- Stiffens a robot's 3 mm aluminium deck from below, and leads the arm's load to the deck's corner bolts.
- Datum: centre of the hull's opening, x forward.
- Opening that it drops into: 513 × 270 mm, corners R40.
- Arm screws: four M8, at (−162.5, ±65) and (197.5, ±65), reaching 9 mm below the deck's top sheet.
- Deck bolts: (±256.5, ±132), outside the opening.
- Keep free: screw heads under the deck at (−247.5, ±35) and (249.5, ±35); leads at (−249.5, 0) and (85.5, −35).
- Room below the sheet: 12 mm, where cables cross.
- Load: the arm's moment of up to 229 N m, in any direction.
- Inside the hull, dry. 60 a year.

A 3 mm sheet alone would flex under the arm, so the load needs bars from its screws to the corners. I cut them as one ladder from 10 mm 5052, the deck's own alloy, which can be welded to it and coated with it.

Two side bars, 24 mm wide, run the full 507 mm. Two cross bars, 28 mm wide, lie under the arm's screws and are tapped M8, so each screw gets 9 mm of thread. Both ends stay open, since a bar there would hit the screw heads and the rear lead.

With the arm out sideways, each corner bolt takes about 229 / 0.264 / 2 = 434 N, at the rear 94 mm from the arm's screws. That bends a side bar by 41 N m, or 102 MPa, without counting the deck sheet. The outline keeps 3 mm from the opening all round, so the deck drops in easily.

The model, in build123d:

```python
"""Deck bearer."""

from functools import cache
from build123d import *

def both(*points):
    """Each point and its mirror image across the x axis."""
    return [(x, side * y) for x, y in points for side in (-1, 1)]


HULL_Y = 165
SIDE_T = 4
INNER_Y = HULL_Y - SIDE_T
FLOOR_Z, HULL_TOP = 110, 395
HULL = [(-268, HULL_TOP), (-408, 333), (-408, 224), (-320, FLOOR_Z), (400, FLOOR_Z), (441, 145), (441, 279), (297, HULL_TOP)]
DECK_X = (HULL[0][0], HULL[7][0])
FRAME_RIM = 26
HATCH_R = 40
BEARER_T, BEARER_W, BEARER_PLAY, CROSS_W = 10, 24, 3, 28  # under the deck, inside the hatch
PLATE_BOLTS = both((-148, 65), (212, 65))
CUT = Mode.SUBTRACT


def about(width, middle=0):
    return middle - width / 2, middle + width / 2


def holes(d, points):
    """Round holes in the sketch that is open."""
    with Locations(*points):
        Circle(d / 2, mode=CUT)


def hatch_outline(inset=0):
    with BuildSketch() as plan:
        with Locations((sum(DECK_X) / 2, 0)):
            RectangleRounded(DECK_X[1] - DECK_X[0] - 2 * (FRAME_RIM + inset), 2 * (INNER_Y - FRAME_RIM - inset), HATCH_R - inset)
    return plan.sketch


@cache
def make_deck_bearer():
    """It takes the arm's four bolts and leads their load to the deck's bolts at its corners.

    The origin lies 14.5 mm behind the centre of the hull's opening, level with the bearer's underside.
    """
    rear_bar, front_bar = about(CROSS_W, PLATE_BOLTS[0][0]), about(CROSS_W, PLATE_BOLTS[-1][0])
    with BuildPart() as bearer:
        with BuildSketch():
            add(hatch_outline(BEARER_PLAY))
            for start, end in ((DECK_X[0], rear_bar[0]), (rear_bar[1], front_bar[0]), (front_bar[1], DECK_X[1])):
                with Locations(((start + end) / 2, 0)):
                    RectangleRounded(end - start, 2 * (INNER_Y - FRAME_RIM - BEARER_PLAY - BEARER_W), 10, mode=CUT)
            holes(8, PLATE_BOLTS)
        extrude(amount=BEARER_T)
    return bearer.part


result = make_deck_bearer()
```
